x from the chuck's tip, z up from the spindle's axis, in mm. This is the top half of a hand-held rotary tool's housing, with its controls.

- Lower half: meets at z 0, with a 0.9 x 0.9 lip inside the rim.
- Bearing 12 across, x 28.4 to 32.4; motor 21 across, 18 over flats, x 53 to 78. Both clamped.
- Lock pin at x 37.8: shank 2.5, head 6, stroke 2.6, side load 50 to 80 N while the chuck nut is tightened with 0.5 N m; spring 5.6 outside, 4.7 inside; clip stops at z 6.1.
- Board 18 wide, top at z 5.2, pushed up by foam. Its tongue at the tail is 11 wide and ends at x 148.4.
- USB-C socket 3.26 high, under the tongue: needs an opening 9.3 wide, from the rim up to the board; its legs stand 1.2 above the board. The plug must go fully home.
- Switch at x 106.5: plunger top z 8.3, travel 0.2, 1.6 N. Finger force 4 N at most.
- Three 1.6 light pegs, x 137.5, pitch 6.1.
- Film 44 x 16 x 0.125; label 30 x 12 x 0.2.
- Six 2 mm screws, 6 deep, x 47, 84, 143.5; y ±6.3, ±6.7, ±7.9.
- Nose ring thread, pitch 1.5.
- Motor heat must escape.
- 200,000 yearly; straight-pull moulds.

ABS, moulded with 2 mm walls, suits the volume, and every hole runs along the pull.

The lock needs guidance over a short height. A sleeve 3.3 mm long guides the shank and its top stops the head. The spring sits round the sleeve, and a raised collar guides the head so that it shares the side load. Sleeve wall and well floor come down to 0.9 mm.

The key is a tongue cut free in the flat panel, 6 mm wide, 1.175 mm thick and rooted 16 mm behind the switch. It ends 0.1 mm above the plunger and bends with about 0.4 N, which leaves most of the 4 N for switch and film.

Ledges on the cross ribs bear on the board's edges. The screw bosses have 1.7 mm pilots, at least 6.6 mm deep. Seats for bearing and motor are 0.04 mm tight a side. Six 1.8 mm vents ahead of the motor let warm air out, and shallow recesses locate film and label.

CAD program (CadQuery, mm):

```python
"""Upper shell."""

from math import copysign, radians, tan
import cadquery as cq

LENGTH, SHOULDER_X, NECK_R, BARREL_R, TAIL_R, TAIL_FILLET = 150, 27, 7.9, 13.25, 30, 4.5
NECK = [(32, NECK_R), (36, 8.2), (41, 9.1), (46, 10.6), (51, 12.5), (54.5, BARREL_R)]  # x, radius
HANDLE = [  # x, half width, height, depth, fullness (0.55 is an ellipse)
    (91.4, 13.3, 13.3, 13.3, 0.56),
    (99, 13.8, 13.3, 13.7, 0.64),
    (108, 14.5, 13.3, 14.1, 0.66),
    (118, 14.8, 13.2, 14.2, 0.67),
    (129, 14.3, 12.8, 13.9, 0.7),
    (140, 13.1, 12.2, 13.3, 0.78),
    (LENGTH + 1, 11.5, 11.3, 12.3, 0.83),
]
AXIS_Z = max(row[3] for row in HANDLE)
GROOVES = [(28.8, NECK_R), (31, NECK_R), (55.5, BARREL_R), (HANDLE[0][0], BARREL_R)]  # x, radius
GROOVE_W, GROOVE_DEPTH = 1, 0.35
WALL, RIB, DRAFT, TAIL_DRAFT, PLAY = 2, 1.1, 0.6, 1.5, 0.1
GRIP = 0.04  # a side: the screws draw the shells' seats this tight on bearing and motor
LIP, LIP_FROM, LIP_TO = 0.9, 35, 139  # step along the rims
SIDE_X, SIDE_L, SIDE_Y, SIDE_Z, SIDE_DEPTH = 74.5, 26.5, 11.2, 6.5, 0.3
FINGER_PAD, FINGER_PAD_H = [(38.5, 7), (43, 4.7), (49, 4.7), (49, 11.2), (44, 8.9)], 0.25
VENT_X, VENT_PITCH_X, VENT_PITCH_Y, VENT_D = 46.2, 3.2, 2.6, 1.8
PANEL_X, PANEL_Z, DISH_L, DISH_W = 120.4, 9.7, 47, 20.2
FILM_L, FILM_W, FILM_T, FILM_CORNER = 44, 16, 0.125, 1.5
LABEL_X, LABEL_L, LABEL_W, LABEL_T, LABEL_CORNER = 73.5, 30, 12, 0.2, 2
KEY_X, LAMP_X, LAMP_PITCH, LAMP_D = 106.5, 137.5, 6.1, 1.8
KEY_WINDOW = 11  # over it the film is free of adhesive, and bends with about 1.3 N
KEY_L, KEY_W, KEY_SLOT = 16, 6, 1  # a tongue of the shell backs the film and presses the switch
SCREW_PAIRS = [(47, 6.3, 6.6), (84, 6.7, 9.4), (143.5, 7.9, 7.8)]  # x, y, pilot's depth: before and behind the motor, and in the tail
SCREWS = [(x, side * y) for x, y, _ in SCREW_PAIRS for side in (-1, 1)]
BOSS_D, PILOT_D = 4.2, 1.7  # at the mouth
NOSE_X, NOSE_R, NOSE_BORE = 21.6, 6.1, 9.2
NOSE_PITCH, NOSE_THREAD_X, NOSE_CREST = 1.5, 21.85, 6.55  # its flanks draw the shells together as the ring is tightened
CHAMFER = 0.3
BEARING_X = 28.4
BEARING_D = 12
BEARING_W = 4
BEARING_LIP = 1.5  # takes the thrust
MOTOR_X = 53
MOTOR_L = 25
MOTOR_D = 21
MOTOR_FLATS = 18
MOTOR_RIBS = (58, 73)
MOTOR_END_HOLE, AIRWAY = 15, (5, 10.5)  # openings in the motor's ribs, through to the vents
LOCK_X = 37.8
HEAD_D = 6
COLLAR_D = 8.4
COLLAR_Z = 11.2
COLLAR_DRAFT = 3
PIN_D = 2.5
PIN_EDGE = 0.2
GUIDE_D, GUIDE_Z, GUIDE_TOP = 4.5, 6.1, 9.4  # a sleeve inside the spring guides the pin and stops its head
WELL_D, WELL_Z = HEAD_D + 2 * PLAY, 7  # pressed, the head runs in the collar's well, which takes the nut's torque
CLIP_D = 4.5
CELL_RIBS = (100, 113, 128)
BOARD_Z, BOARD_T, BOARD_W, TONGUE_W, BOARD_END_X = 4.2, 1, 18, 11, 148.4
BOARD_LEDGE = 1.2
BOARD_TOP = BOARD_Z + BOARD_T
SWITCH_H = 3.1
KEY_GAP = 0.1  # between tongue and plunger: the switch's tolerance in height
SOCKET_W = 9.3
SOCKET_LEGS = 1.2  # its soldered legs stand this high over the board, close to the tail's wall
PLUG_FLAT_X = 149.7  # a flat on the tail lets a USB-C plug go fully home


def turned(outline, arc=360):
    """An outline of (x, radius), revolved about X."""
    return cq.Workplane("XY").polyline(outline).close().revolve(arc, (0, 0, 0), (1, 0, 0))


def sleeve(x0, x1, outer, inner=0, arc=360):
    return turned([(x0, inner), (x1, inner), (x1, outer), (x0, outer)], arc)


def rounded(length, width, corner):
    """A sketch of a rectangle with rounded corners."""
    return cq.Sketch().rect(length, width).vertices().fillet(corner)


def channel(x, length, width, height, angle=90 - DRAFT):
    """A bar along X that stands on XY, with sides at an angle to it."""
    top = width / 2 - height / tan(radians(angle))
    return (
        cq.Workplane("YZ", origin=(x, 0, 0))
        .polyline([(-width / 2, 0), (width / 2, 0), (top, height), (-top, height)])
        .close()
        .extrude(length)
    )


def front(inset=0):
    """Half of the nose, neck and barrel, solid, less a skin of inset."""
    neck = [(x, r - inset) for x, r in NECK]
    step_x, end_x = SHOULDER_X + inset, HANDLE[0][0]
    return (
        cq.Workplane("XY")
        .spline(neck, tangents=[(1, 0), (1, 0)])
        .lineTo(end_x, BARREL_R - inset)
        .lineTo(end_x, 0)
        .lineTo(NOSE_X, 0)
        .lineTo(NOSE_X, NOSE_R - inset)
        .lineTo(step_x, NOSE_R - inset)
        .lineTo(step_x, NECK_R - inset)
        .close()
        .revolve(180, (0, 0, 0), (1, 0, 0))
    )


def form(inset=0):
    """Half of the whole housing, solid, with its rim on XY, less a skin of inset."""
    sections = []
    for x, half_width, full_height, _, fullness in HANDLE:
        width, height = half_width - inset, full_height - inset
        sections.append(
            cq.Workplane("YZ", origin=(x, 0, 0))
            .bezier([(width, 0), (width, fullness * height), (fullness * width, height), (0, height)])
            .bezier([(0, height), (-fullness * width, height), (-width, fullness * height), (-width, 0)])
            .close()
            .val()
        )
    plan = (
        cq.Workplane("XY")
        .slot2D(2 * (LENGTH - inset), 2 * (TAIL_R - inset))
        .extrude(2 * AXIS_Z, taper=TAIL_DRAFT)
    )
    grow = inset * tan(radians(22.5))
    dish = (
        cq.Workplane("XY", origin=(PANEL_X, 0, PANEL_Z - inset))
        .placeSketch(rounded(DISH_L + 2 * grow, DISH_W + 2 * grow, 2 + grow))
        .extrude(4, taper=-45)
    )
    return (
        cq.Workplane(obj=cq.Solid.makeLoft(sections))
        .intersect(plan)
        .faces(">X")
        .edges("not <Z")
        .fillet(TAIL_FILLET - inset)
        .union(front(inset))
        .cut(dish)
    )


def nose_thread(half_turn):
    """Half a turn of the right-hand thread on the nose, from +Y over the top."""
    x, root = NOSE_THREAD_X + half_turn * NOSE_PITCH / 2, NOSE_R - 0.1
    path = cq.Wire.makeHelix(NOSE_PITCH, NOSE_PITCH / 2, NOSE_R).moved(cq.Location(cq.Plane.named("YZ", (x, 0, 0))))
    return (
        cq.Workplane("XY")
        .polyline([(x - 0.55, root), (x + 0.55, root), (x + 0.15, NOSE_CREST), (x - 0.15, NOSE_CREST)])
        .close()
        .sweep(path, isFrenet=True)
    )


def ribs(*places):
    """Drafted cross ribs whose free edges are on XY."""
    return (
        cq.Workplane("XY")
        .pushPoints([(x, 0) for x in places])
        .rect(RIB, 32)
        .extrude(AXIS_Z, taper=-DRAFT)
    )


def screw_bosses(diameter):
    """Each boss is tied to the side wall by a rib; those in the narrow neck join it fully."""
    bosses = cq.Workplane("XY").pushPoints(SCREWS).circle(diameter / 2).extrude(AXIS_Z, taper=-DRAFT)
    length = diameter + WALL
    for x, y in SCREWS:
        tie = (
            cq.Workplane("XY", origin=(x, y + copysign(length / 2, y), 0))
            .rect(diameter - RIB if x < MOTOR_X else RIB, length)
            .extrude(AXIS_Z, taper=-DRAFT)
        )
        bosses = bosses.union(tie)
    return bosses


def can(x, length, play=0):
    """The motor's can, with its two flats."""
    plane = cq.Workplane("YZ", origin=(x, 0, 0))
    flats = plane.rect(2 * MOTOR_D, MOTOR_FLATS + 2 * play).extrude(length)
    return cq.Workplane("YZ", origin=(x, 0, 0)).circle(MOTOR_D / 2 + play).extrude(length).intersect(flats)


def rim_step(play=0):
    """The inner part of the rim, which the lower shell raises and the upper one gives up."""
    height = LIP + play
    outer = cq.Workplane("XY").add(form(WALL - LIP - play).faces("<Z")).extrude(height)
    inner = cq.Workplane("XY").add(form(WALL + play).faces("<Z")).extrude(height)
    reach = (
        cq.Workplane("XY", origin=((LIP_FROM + LIP_TO) / 2, 0, 0))
        .rect(LIP_TO - LIP_FROM + 2 * play, 40)
        .extrude(height)
    )
    return outer.cut(inner).intersect(reach)


def side_panels():
    x0, x1, floor = SIDE_X - SIDE_L / 2, SIDE_X + SIDE_L / 2, BARREL_R - SIDE_DEPTH
    plan = cq.Workplane("XY", origin=(SIDE_X, SIDE_Y + 3, SIDE_Z)).placeSketch(rounded(SIDE_L + 0.2, 6, 1.2))
    skin = turned([(x0 - 1, BARREL_R + SIDE_DEPTH), (x0 + 1, floor), (x1 - 1, floor), (x1 + 1, BARREL_R + SIDE_DEPTH)])
    return (
        plan.extrude(-SIDE_Z - 1)
        .union(plan.extrude(2.5, taper=-26))
        .mirror("XZ", union=True)
        .intersect(skin)
    )


def half_shell(fittings):
    """Wall, grooves, side panels, nose thread, bearing seat and motor cradle."""
    lip_end = BEARING_X + BEARING_W + BEARING_LIP
    inside = (
        ribs(*MOTOR_RIBS)
        .cut(can(MOTOR_X, MOTOR_L, -GRIP))
        .cut(channel(0, LENGTH, *AIRWAY))
        .union(ribs(MOTOR_X - RIB / 2 - 4 * PLAY, MOTOR_X + MOTOR_L + RIB / 2 + 4 * PLAY))
        .cut(sleeve(0, LENGTH, MOTOR_END_HOLE / 2))
        .union(sleeve(SHOULDER_X, lip_end, NECK_R, arc=180))
        .union(fittings)
    )
    part = (
        form()
        .cut(form(WALL).cut(inside))
        .cut(sleeve(NOSE_X, lip_end, NOSE_BORE / 2))
        .cut(sleeve(BEARING_X - 1.5 * PLAY, BEARING_X + BEARING_W, BEARING_D / 2 - GRIP))
    )
    half = GROOVE_W / 2
    for x, r in GROOVES:
        part = part.cut(turned([(x - half - 0.2, r + GROOVE_DEPTH), (x - half + 0.2, r - GROOVE_DEPTH),
                                (x + half - 0.2, r - GROOVE_DEPTH), (x + half + 0.2, r + GROOVE_DEPTH)]))
    part = part.cut(side_panels())
    for half_turn in (2, 4):
        part = part.union(nose_thread(half_turn))
    beyond_flat = (
        cq.Workplane(cq.Plane(origin=(PLUG_FLAT_X, 0, 0), normal=(1, 0, tan(radians(DRAFT)))))
        .rect(80, 80)
        .extrude(5)
    )
    return part.cut(beyond_flat)


def socket_opening():
    """It is open to the upper shell's rim."""
    return channel(LENGTH - WALL - 0.5, WALL + 2, SOCKET_W + 0.2, BOARD_Z + 2 * PLAY, 88.5)


def label_patch(play=0):
    return (
        cq.Workplane("XY", origin=(LABEL_X, 0, 0))
        .placeSketch(rounded(LABEL_L + 2 * play, LABEL_W + 2 * play, LABEL_CORNER + play))
        .extrude(2 * BARREL_R)
        .intersect(sleeve(0, LENGTH, BARREL_R + play, BARREL_R - LABEL_T))
    )


def lock_well():
    """The room for the lock's head and spring round the guide sleeve, and the pin's hole; both have a lead-in."""
    hole_r, mouth_z = PIN_D / 2 + PLAY, COLLAR_Z - CHAMFER
    floor_r, mouth_r = (WELL_D / 2 + (z - GUIDE_TOP) * tan(radians(DRAFT)) for z in (WELL_Z, mouth_z))
    return (
        cq.Workplane("XZ", origin=(LOCK_X, 0, 0))
        .polyline([(0, 0), (hole_r, 0), (hole_r, GUIDE_TOP - PIN_EDGE), (hole_r + PIN_EDGE, GUIDE_TOP), (GUIDE_D / 2, GUIDE_TOP),
                   (GUIDE_D / 2, WELL_Z), (floor_r, WELL_Z), (mouth_r, mouth_z), (mouth_r + CHAMFER, COLLAR_Z), (0, COLLAR_Z)])
        .close()
        .revolve(360, (0, 0, 0), (0, 1, 0))
    )


def key_plate(z, diameter, width, amount):
    """A round end at the key and a straight strip behind it."""
    return (
        cq.Workplane("XY", origin=(KEY_X, 0, z))
        .circle(diameter / 2)
        .extrude(amount)
        .moveTo(KEY_L / 2, 0)
        .rect(KEY_L, width)
        .extrude(amount)
    )


def make_upper_shell():
    fittings = (
        ribs(*CELL_RIBS)
        # room for the board, and ledges that bear on its edges
        .cut(channel(0, LENGTH, BOARD_W + 4 * PLAY, BOARD_TOP))
        .cut(channel(0, LENGTH, BOARD_W - 2 * BOARD_LEDGE + 2 * PLAY, AXIS_Z))
        .union(screw_bosses(BOSS_D))
    )
    finger_pads = (
        cq.Workplane("XY")
        .polyline(FINGER_PAD)
        .close()
        .extrude(BARREL_R)
        .edges("|Z")
        .fillet(1.2)
        .mirror("XZ", union=True)
        .intersect(front(-FINGER_PAD_H))
        .cut(front(WALL / 2))
    )
    collar = (  # the lock's collar
        cq.Workplane("XY", origin=(LOCK_X, 0, GUIDE_Z))
        .circle(COLLAR_D / 2)
        .extrude(COLLAR_Z - GUIDE_Z, taper=COLLAR_DRAFT)
        .faces(">Z")
        .edges()
        .fillet(CHAMFER)
    )
    clip_room = cq.Workplane("XY", origin=(LOCK_X, 0, 0)).circle(CLIP_D / 2 + CHAMFER).extrude(GUIDE_Z)
    vents = (
        cq.Workplane("XY", origin=(VENT_X, 0, 0))
        .rarray(VENT_PITCH_X, VENT_PITCH_Y, 2, 3)
        .circle(VENT_D / 2)
        .extrude(AXIS_Z)
    )
    film = (
        cq.Workplane("XY", origin=(PANEL_X, 0, PANEL_Z))
        .placeSketch(rounded(FILM_L + 4 * PLAY, FILM_W + 4 * PLAY, FILM_CORNER + 2 * PLAY))
        .extrude(-FILM_T)
    )
    key_window = key_plate(PANEL_Z, KEY_WINDOW, KEY_W + 2 * KEY_SLOT, -WALL)
    # the key's tongue
    tongue = key_plate(PANEL_Z - FILM_T, KEY_W, KEY_W, BOARD_TOP + SWITCH_H + KEY_GAP - (PANEL_Z - FILM_T))
    lamps = (
        cq.Workplane("XY")
        .pushPoints([(LAMP_X, -LAMP_PITCH), (LAMP_X, 0), (LAMP_X, LAMP_PITCH)])
        .circle(LAMP_D / 2)
        .extrude(AXIS_Z)
    )
    part = (
        half_shell(fittings)
        .union(finger_pads)
        .cut(rim_step(PLAY))
        .union(collar)
        .cut(clip_room)
        .cut(lock_well())
        .cut(vents)
        .cut(label_patch(2 * PLAY))
        .cut(film)
        .cut(key_window)
        .union(tongue)
        .cut(lamps)
    )
    for x, y, depth in SCREW_PAIRS:
        pilots = cq.Workplane("XY").pushPoints([(x, -y), (x, y)]).circle(PILOT_D / 2).extrude(depth, taper=DRAFT)
        part = part.cut(pilots)
    board_end = (  # room for the board's tongue and the socket's legs
        cq.Workplane("XY", origin=(BOARD_END_X - 2, 0, 0))
        .placeSketch(rounded(4.5, TONGUE_W + 4 * PLAY, 1.2))
        .extrude(BOARD_TOP + SOCKET_LEGS + 2 * PLAY, taper=DRAFT)
    )
    return part.cut(board_end).cut(socket_opening())


result = make_upper_shell()
```
